Closing the rear of a servo motor, this part carries the shaft's rear bearing and houses a holding brake of 1.1 Nm; 1,000 are needed a year. Distances run rearward from the housing's end face, which has four M3 threads on 66 from 45° and a 72.98 mm spigot reaching 5.5 forward, with an O-ring in it. Coil ends and a 58 mm board with a 42.5 mm hole need 6.2. The 25 x 37 x 7 bearing lies from 5 to 12, floats, and is pushed forward by a spring washer that rests on the brake. The brake, 59.92 across, starts at 13, with three M2.5 screws on 54 at 40°, 160° and 280°. A cover of 73 mm bore starts at 11, with three M3 screws on 66 from 60°. The board's socket, 11.5 x 4.2 at radius 32.3 and 10°, stands on a 12.6 mm wide tab out to radius 35 and must be reached from behind. Joints are IP54, and the motor's earth ends here.

Four round fits have to share an axis, so this is a turned part: aluminium 6061-T6 from a slug, with housing pilot and bearing seat bored in one chucking. It is passivated, because an anodised skin would insulate the earth from housing and cover. An M3 thread beside the socket takes the earth terminal.

The 37 mm seat runs right through a hub 40 mm across, which reaches into the board's hole. With no shoulder behind the bearing, the spring washer acts straight from the brake.

Behind a 4.5 mm web, which holds the M2.5 threads, lies a 60 mm recess 8 deep that centres the brake. The rear spigot is 72.92 for the cover and has an O-ring groove. A rim with a 73 mm bore reaches forward over the housing. The window for the socket is 12.8 mm wide and ends 0.75 mm inside the groove's floor, so the seal is unbroken.

CAD program (CadQuery, mm):

```python
"""Bearing plate.  It carries the rear bearing, and the brake in its rear recess.

+Z points forward, and the housing's end face, from which the brief's distances run rearward, lies at z = -47.
Angles count from +X, anticlockwise as seen from the front.
"""

from math import cos, dist, radians, sin
import cadquery as cq


class Holes:
    def __init__(self, circle, angles):
        self.circle = circle
        self.angles = angles


def evenly(count, first=0.0):
    return [first + 360 * k / count for k in range(count)]


BODY_D = 77
NECK_END = -41.5
BAND_END = -58
EASY = 0.08
EDGE, LEAD_IN, MOUTH = 0.3, 0.5, 0.2
PITCH = {2: 0.4, 2.5: 0.45, 3: 0.5}
CLEAR = {2: 2.4, 2.5: 2.9, 3: 3.4}
GLAND_DEPTH = 0.75
BAND_GLAND = 1.5
BEARING_D = 37
STACK_Z = -27
SHEET_T = 0.5
SHEETS = 40
STACK = SHEET_T * SHEETS
STACK_BACK = STACK_Z - STACK
SPIGOT_D, PLATE_ROOM, PLATE_HUB, PLATE_HUB_Z, PLATE_WEB, PLATE_FLOOR, PLATE_BACK = 73, 60.5, 40, -53, -55.5, -60, -68
SEAM = 0.1
COVER_GLAND_Z = -60
PLATE_SCREWS = Holes(66, evenly(4, 45))
COVER_SCREWS, COVER_THREAD = Holes(PLATE_SCREWS.circle, evenly(3, 60)), 8
EARTH_SCREW = Holes(67, [32.5])
LEAD_ANGLE = 10
WINDOW, TAB_ROOM, WINDOW_CORNER = (28.5, 34.7, 12.8), (26, 35.6, 14), 2  # from, to, width: in the plate, for the phase socket and the board's tab
BRAKE_D = 60
BRAKE_ANGLE = -20
BRAKE_SCREWS = Holes(54, evenly(3, 60))  # counted from BRAKE_ANGLE


def band_gland(z, play):
    """An O-ring groove in a spigot, front to back."""
    top, floor = SPIGOT_D - play, SPIGOT_D - 2 * GLAND_DEPTH
    return [(top, z), (floor, z), (floor, z - BAND_GLAND), (top, z - BAND_GLAND)]


# diameter, z and, where the corner is broken, the size of its chamfer
BEARING_PLATE = [
    (SPIGOT_D, NECK_END - SEAM, LEAD_IN), (BODY_D, NECK_END - SEAM, MOUTH), (BODY_D, BAND_END, MOUTH), (SPIGOT_D - EASY, BAND_END),
    *band_gland(COVER_GLAND_Z, EASY), (SPIGOT_D - EASY, PLATE_BACK, LEAD_IN), (BRAKE_D, PLATE_BACK, EDGE), (BRAKE_D, PLATE_FLOOR),
    (BEARING_D, PLATE_FLOOR, EDGE), (BEARING_D, PLATE_HUB_Z, LEAD_IN), (PLATE_HUB, PLATE_HUB_Z), (PLATE_HUB, PLATE_WEB),
    (PLATE_ROOM, PLATE_WEB), (PLATE_ROOM, STACK_BACK), (SPIGOT_D, STACK_BACK)]


def half_section(corners):
    """The outline's points in (radius, z), with two points for each chamfered corner."""
    sharp = [(d / 2, z) for d, z, *_ in corners]
    points = []
    for i, (here, corner) in enumerate(zip(sharp, corners)):
        if len(corner) == 2:
            points.append(here)
            continue
        for other in (sharp[i - 1], sharp[(i + 1) % len(sharp)]):
            t = corner[2] / dist(here, other)
            points.append((here[0] + t * (other[0] - here[0]), here[1] + t * (other[1] - here[1])))
    return points


def polar(radius, angle):
    return radius * cos(radians(angle)), radius * sin(radians(angle))


def turned(holes, angle):
    return Holes(holes.circle, [a + angle for a in holes.angles])


def drill(holes, z, d, depth=None):
    """Holes of that depth, or right through, drilled forward from a face at z."""
    return (
        cq.Workplane("XY", origin=(0, 0, z))
        .pushPoints([polar(holes.circle / 2, a) for a in holes.angles])
        .circle(d / 2)
        .extrude(depth or NECK_END - z)
    )


def drill_depth(size, thread):
    """Depth of the core hole under a blind thread."""
    return thread + 3 * PITCH[size]


def radial_slot(start, end, width, corner, angle, z, height):
    return (
        cq.Workplane("XY", origin=((start + end) / 2, 0, z))
        .rect(end - start, width)
        .extrude(height)
        .edges("|Z")
        .fillet(corner)
        .rotate((0, 0, 0), (0, 0, 1), angle)
    )


part = (
    cq.Workplane("XZ")
    .polyline(half_section(BEARING_PLATE))
    .close()
    .revolve(360, (0, 0, 0), (0, 1, 0))
    .cut(drill(PLATE_SCREWS, PLATE_BACK, CLEAR[3]))
)
for holes in (COVER_SCREWS, EARTH_SCREW):
    part = part.cut(drill(holes, PLATE_BACK, 3, COVER_THREAD))
    part = part.cut(drill(holes, PLATE_BACK, 3 - PITCH[3], drill_depth(3, COVER_THREAD)))

result = (
    part.cut(drill(turned(BRAKE_SCREWS, BRAKE_ANGLE), PLATE_FLOOR, 2.5))
    .cut(radial_slot(*TAB_ROOM, WINDOW_CORNER, LEAD_ANGLE, PLATE_WEB, STACK_BACK - PLATE_WEB))
    .cut(radial_slot(*WINDOW, WINDOW_CORNER, LEAD_ANGLE, PLATE_WEB, PLATE_BACK - PLATE_WEB))
)
```
